Every fingertip cap of a haptic glove needs a lid over its vibrator and over the loop that ends its pull strip, one that a technician can take off to change the strip. With x measured forward from the cap's rear edge, the flat top is 13.2 mm wide and ends at x = 24, where the brow falls 5.5 mm over the next 7; a 7 mm groove for the strip runs from the rear to x = 10.5, and a pocket 11 mm wide and 3 deep from 10.2 to 23.4 holds the vibrator, 8 mm across, centred at x = 14.5 and 0.4 mm below the top. Only knocks and vibration load it; 250 a year.

The lid has to come off without tools and leave the cap unharmed, so it is held by double-sided tape on the metal round groove and pocket. Tape alone would not locate it. Two ribs, 6 mm long and 1.5 deep, drop into the pocket with 0.15 mm to its side walls, and pass outside the vibrator.

The plate is 24 x 12.6 mm, which covers both openings and stays 0.3 mm inside the flat top on each side. It is 1.2 mm thick, with its upper edge chamfered by 0.5 so that it does not catch. A tab 4.5 mm wide follows the brow halfway down.

Ribs below and a bent tab in front make it awkward to cut from sheet. It is printed in dark grey PA12 and needs no paint.

The model, in FreeCAD:

```python
"""Cap plate. The cap's rear edge lies at x = 5 here, and its flat top at z = 13.5."""

import FreeCAD as App
import Part
from FreeCAD import Vector

CAP_REAR = 5
CAP_FRONT = 36
CAP_TOP = 13.5
CAP_BROW = (7, 5.5)
PLATE_END = 29
PLATE_W = 12.6
PLATE_T = 1.2
TAB_W = 4.5
TOP_POCKET = (15.2, 28.4, 11, 10.5)
VIBRATOR_X = 19.5

brow = CAP_FRONT - CAP_BROW[0]
plate = Part.makeBox(PLATE_END - CAP_REAR, PLATE_W, PLATE_T, Vector(CAP_REAR, -PLATE_W / 2, CAP_TOP))
plate = plate.makeFillet(2.5, [e for e in plate.Edges if e.BoundBox.ZLength > PLATE_T / 2])
plate = plate.makeChamfer(0.5, [e for e in plate.Edges if e.CenterOfMass.z > CAP_TOP + PLATE_T - 0.01])

# the tab runs down over the brow
points = [
    (PLATE_END - 2, CAP_TOP),
    (brow, CAP_TOP),
    (brow + CAP_BROW[0] / 2, CAP_TOP - CAP_BROW[1] / 2),
    (brow + CAP_BROW[0] / 2 + 0.7, CAP_TOP - CAP_BROW[1] / 2 + 0.9),
    (brow + 0.4, CAP_TOP + PLATE_T),
    (PLATE_END - 2, CAP_TOP + PLATE_T),
]
outline = Part.makePolygon([Vector(x, -TAB_W / 2, z) for x, z in points + points[:1]])
tab = Part.Face(outline).extrude(Vector(0, TAB_W, 0))

# ribs that centre it in the pocket
ribs = [
    Part.makeBox(6, 1, 1.5, Vector(VIBRATOR_X + 0.5 - 3, side * (TOP_POCKET[2] / 2 - 0.65) - 0.5, CAP_TOP - 1.5))
    for side in (-1, 1)
]

result = plate.multiFuse([tab] + ribs).removeSplitter()
Part.show(result)
```
